- Purpose: press a rubber cushion down on 96 glass barrels in a pipetting head, and guide 96 pistons into them at assembly.
- Datum: centre of the channel grid, on the seat that carries this part; Z up.
- Seat: the flat floor of a channel 108 mm wide (Y ±54) and 5 mm deep, open at both ends, from X -44 to X 42. In the finished head a guard closes the front end and the mounting plate the rear one, both up to Z 5. The cushion's recess takes its middle, X ±35. It has M3 threads at X ±37.5, Y ±18 and ±45.
- Barrels: 8 along X and 12 along Y at 9 mm pitch, bore 2.5 mm, below the cushion.
- Pistons: 1.9 mm at the nose and 2.75 mm over their soft seals, which must not be scraped. They come from above, one after another.
- A moving plate comes down to Z 9.5.
- Load: 6 N upward at each barrel, 576 N in all. It may bow by 0.2 mm at most.
- Ethanol wipes.
- Yearly need: 150.

This is a stiff lid with 96 funnels. I mill it from 6061 and hard anodise it, because pistons slide over the funnels at every service.

Each hole starts as a 90° cone of 5.8 mm and narrows to 2.85 mm. A nose of 1.9 mm is caught even when it is almost 2 mm off centre, but a 2.75 mm seal has only 0.05 mm a side. Nothing centres a piston that closely, so the seals will touch. Sharp edges at the cone's foot and on the underside would scrape them, on the way in or out, so both are rounded to 0.3 mm, and polished before anodising.

At 5 mm thick the plate lies flush with its channel and stays 4.5 mm under the moving plate. The two screw rows are 75 mm apart. If I count only the metal between the funnels' mouths, 38 mm of width, the plate bows by 0.12 mm under 576 N. The real figure is lower, since the funnels narrow.

The eight screws carry 72 N each. Their countersunk holes lie halfway between channels, where 1.2 mm remains to the nearest funnel. The width of 107.8 mm leaves 0.1 mm a side. A length of 86 mm would leave nothing between guard and mounting plate, and a retainer that sits slightly off would hold one of them away from the head. So it ends 0.2 mm short of each, at X -43.8 and 41.8, and is 85.6 mm long.

The model, in build123d:

```python
"""Barrel retainer. Its funnels lead each plunger's tip into the glass."""

from itertools import pairwise
from build123d import *

SIDES = RIGHT, LEFT = -1, 1
CLEARANCE = {3: 3.4, 4: 4.5, 5: 5.5, 6: 6.6}
SUNK_HEAD = 2.24  # ISO 10642, in diameters
CHANNEL_PITCH, ROWS, COLUMNS = 9, 8, 12  # ANSI/SLAS 4 microplate
CHANNELS = [((i - (ROWS - 1) / 2) * CHANNEL_PITCH, (j - (COLUMNS - 1) / 2) * CHANNEL_PITCH) for i in range(ROWS) for j in range(COLUMNS)]
SEAT_MOUTH = 5.8
PLUNGER_HOLE = 2.85  # 0.1 wider than a fitted seal
HOLE_ROUND = 0.3  # at the cone's foot and on the underside, polished before anodising: the seals touch there
HEAD_X = (-44, 42)
END_GAP = 0.2  # to the guard and to the mounting plate
RETAINER_HALF, RETAINER_T = 54, 5
RETAINER_SCREWS = [(s * 37.5, k * CHANNEL_PITCH) for s in SIDES for k in (-5, -2, 2, 5)]


def span(x, y, z, mode=Mode.ADD):
    """A block between two values on each axis."""
    with Locations(((x[0] + x[1]) / 2, (y[0] + y[1]) / 2, (z[0] + z[1]) / 2)):
        Box(abs(x[1] - x[0]), abs(y[1] - y[0]), abs(z[1] - z[0]), mode=mode)


def both(half):
    return -half, half


def turned(*profile):
    """A solid of revolution about z, from (diameter, z) pairs."""
    points = [Vector(d / 2, 0, z) for d, z in profile]
    return Solid.revolve(Face(Wire.make_polygon([p for p, q in pairwise([*points, points[0]]) if (p - q).length > 1e-6])), 360, Axis.Z)


def hole(*steps):
    """Cuts a hole of (diameter, depth) steps at each current place."""
    add(turned((0, 0), *((d, -depth) for d, depth in steps), (0, -steps[-1][1])), mode=Mode.SUBTRACT)


def countersunk(size, depth):
    mouth, d = SUNK_HEAD * size, CLEARANCE[size]
    hole((mouth, 0), (d, (mouth - d) / 2), (d, depth))


with BuildPart() as retainer:
    span((HEAD_X[0] + END_GAP, HEAD_X[1] - END_GAP), both(RETAINER_HALF - 0.1), (0, RETAINER_T))
    with Locations([(x, y, RETAINER_T) for x, y in CHANNELS]):
        hole((SEAT_MOUTH, 0), (PLUNGER_HOLE, (SEAT_MOUTH - PLUNGER_HOLE) / 2), (PLUNGER_HOLE, RETAINER_T))
    fillet(retainer.edges().filter_by(GeomType.CIRCLE).group_by(SortBy.RADIUS)[0], HOLE_ROUND)  # both ends of each narrow hole
    with Locations([(x, y, RETAINER_T) for x, y in RETAINER_SCREWS]):
        countersunk(3, RETAINER_T)

result = retainer.part
```
